A vehicle's bumper bar is welded across the ends of two chassis rails. This part must strengthen that joint against a push on one tip of the bar. Datum: middle of the bar, at the level of its top face; y points out of the vehicle, in mm.

- Bar: steel tube 25.4 square, wall 1.6, corners rounded to 3.2, straight to x ±337, tips at x ±445.
- Rails: steel tube 31.75 square at x ±70. They end at the bar's back face, and their tops are level with the bar's.
- Push: 825 N rearward at a tip.
- Frame braces stand on the rails from about y −70 inward. A body panel hangs 8 above the datum.
- A rubber strip covers the bar's front face.
- Road spray and stones.
- 200 a year.

At the outer edge of a rail the push has a lever of 445 − 86 = 359 mm, so 296 N m. The bar alone has a section modulus of about 1,060 mm³ and would see 280 MPa, beyond the yield of S235.

A flat plate lying on bar and rails works edgewise, where it is strong. At 3.04 x 68 mm it has 2,340 mm³ and would see 126 MPa even without the bar's help. It runs out to x ±310. From there only 111 N m are left, which the bar takes at 105 MPa.

S235 welds readily to both tubes. The plate reaches back to y −62, short of the braces. In front it stops at y 6. The bar's top is flat to y 9.5, so 3.5 mm of it stays free, enough for a 3 mm weld bead. It is laser cut with 5 mm corners, its edges are broken by hand, and it is powder coated after welding.

The part in CadQuery (millimetres):

```python
"""Bumper apron. Lies on the keel rails and on the bar, whose middle is y = 0."""

import cadquery as cq

BRACKET = 3.04
EDGE_BREAK = 0.3  # chamfer on the cut edges of the large sheets that a hand meets; small ones are tumbled
APRON_W, APRON_BACK, APRON_FRONT = 620, 62, 6  # from the middle of its bar

apron = (
    cq.Workplane("XY", origin=(0, -APRON_BACK, 0))
    .box(APRON_W, APRON_BACK + APRON_FRONT, BRACKET, centered=(True, False, False))
    .edges("|Z")
    .fillet(5)
)

result = apron.faces("<Z or >Z").edges().chamfer(EDGE_BREAK)
```
